A marking head runs on two guide rods under a flat frame plate. This part joins rods, frame and leg at each end of the head. 1,000 a year.

Datum: y from the machine's middle plane, front negative; heights measured down from the frame's underside; depth inward from the leg's inner face.

- Rods: 10 mm h6, at y -45 and +1, 16 down, parallel to within a sliding fit. They must come out for repair.
- Leg: 60 mm wide plate with M5 screws at y ±20, 14 and 44 down.
- Frame: countersunk M4 holes at y -24 and +13, and 4.5 mm access holes at y -45 and +1, all 5 deep.
- Room: 12 mm deep, front limit y -61, 57 down.
- Loads: 230 N across one rod; 150 N along the rods from the leg, acting up to 187 down.
- Dry, dusty workshop.

Rod spacing must repeat from one end of the head to the other, so both seats are reamed in one milled block of 6061-T6. It is 10 mm thick, which gives each rod 9 mm of full bore between the lead-ins and leaves 2 mm of the room free.

An M4 set screw comes down on each rod through the frame's access hole, so a rod can be released without taking the frame off. Both mouths of each seat have a 0.5 mm lead-in.

The leg's 150 N acts up to 173 mm below the upper screws. The lower row, 30 mm beneath them, then takes 150 x 173 / 30 / 2 = 432 N a screw, light work for M5 threads through the full 10 mm. The frame's M4 threads are blind, 7.5 mm deep, and end above the upper leg threads.

The block reaches y -55 only in its upper half, where the front rod needs it. Below that, its corner is cut away at 45 degrees.

CAD program (build123d, mm):

```python
"""X end block.

y is the brief's. x = 0 is the middle of the block's thickness, 5 deep; z runs up from its underside, 52 down.
Constants ending in _Z or _ZS are heights in the machine, where the frame's underside is at 182.
"""

from build123d import *

PITCH = {2.5: 0.45, 3: 0.5, 4: 0.7, 5: 0.8, 8: 1.25}  # ISO 261 coarse
LEAD_IN = 0.5
PANEL_SCREW_Z = 187
LEG_W = 60
LEG_SCREW_Y, LEG_SCREW_ZS = 20, (138, 168)
X_ROD_D, X_ROD_PITCH, X_ROD_Z = 10, 46, 166
X_MID = -22
X_ROD_YS = [X_MID - X_ROD_PITCH / 2, X_MID + X_ROD_PITCH / 2]
FRAME_T = 10
FRAME_Z = PANEL_SCREW_Z - FRAME_T / 2
X_BLOCK_T, X_BLOCK_Z, X_BLOCK_FRONT, X_BLOCK_CUT = 10, 130, -55, 25
X_BLOCK_H = FRAME_Z - X_BLOCK_Z
X_BLOCK_TAP = 7.5
X_BLOCK_RODS = [(X_BLOCK_T / 2, y, X_ROD_Z - X_BLOCK_Z) for y in X_ROD_YS]
X_BLOCK_LEG_TAPS = [(X_BLOCK_T / 2, s * LEG_SCREW_Y, z - X_BLOCK_Z) for z in LEG_SCREW_ZS for s in (-1, 1)]
X_BLOCK_TOP_TAPS = [(0, y, X_BLOCK_H) for y in (-24, 13)]
X_BLOCK_LOCKS = [(0, y, X_BLOCK_H) for y in X_ROD_YS]
UP = (0, 0, 1)
RIGHT = (1, 0, 0)
HANGING = (Align.CENTER, Align.CENTER, Align.MAX)


def facing(point, normal, x_dir=None):
    """A place on a face, its z pointing out of the face."""
    return Location(Plane(point, x_dir=x_dir, z_dir=normal))


def core_depth(size, depth):
    """Depth of the tapping drill under a blind thread."""
    return round(depth + 1.6 * PITCH[size], 1)


def drilled(points, normal, d, depth):
    with Locations(*[facing(p, normal) for p in points]):
        Cylinder(d / 2, depth, align=HANGING, mode=Mode.SUBTRACT)


def tapped_blind(points, normal, size, depth):
    drilled(points, normal, size, depth)
    drilled(points, normal, size - PITCH[size], core_depth(size, depth))


def countersunk(points, normal, d, mouth):
    with Locations(*[facing(p, normal) for p in points]):
        Cone(d / 2, mouth / 2, (mouth - d) / 2, align=HANGING, mode=Mode.SUBTRACT)


def far_side(points, normal, depth):
    return [tuple(Vector(p) - Vector(normal) * depth) for p in points]


def reamed_through(points, normal, d, depth):
    """An H7 bore with a lead-in at both mouths."""
    drilled(points, normal, d, depth)
    countersunk(points, normal, d, d + 2 * LEAD_IN)
    countersunk(far_side(points, normal, depth), -Vector(normal), d, d + 2 * LEAD_IN)


with BuildPart() as block:
    with BuildSketch(Plane.YZ):
        Polygon((X_BLOCK_FRONT + X_BLOCK_CUT, 0), (LEG_W / 2, 0), (LEG_W / 2, X_BLOCK_H), (X_BLOCK_FRONT, X_BLOCK_H), (X_BLOCK_FRONT, X_BLOCK_CUT), align=None)
    extrude(amount=X_BLOCK_T / 2, both=True)
    reamed_through(X_BLOCK_RODS, RIGHT, X_ROD_D, X_BLOCK_T)
    drilled(X_BLOCK_LEG_TAPS, RIGHT, 5, X_BLOCK_T)
    tapped_blind(X_BLOCK_TOP_TAPS, UP, 4, X_BLOCK_TAP)
    drilled(X_BLOCK_LOCKS, UP, 4, FRAME_Z - X_ROD_Z)

result = block.part
```
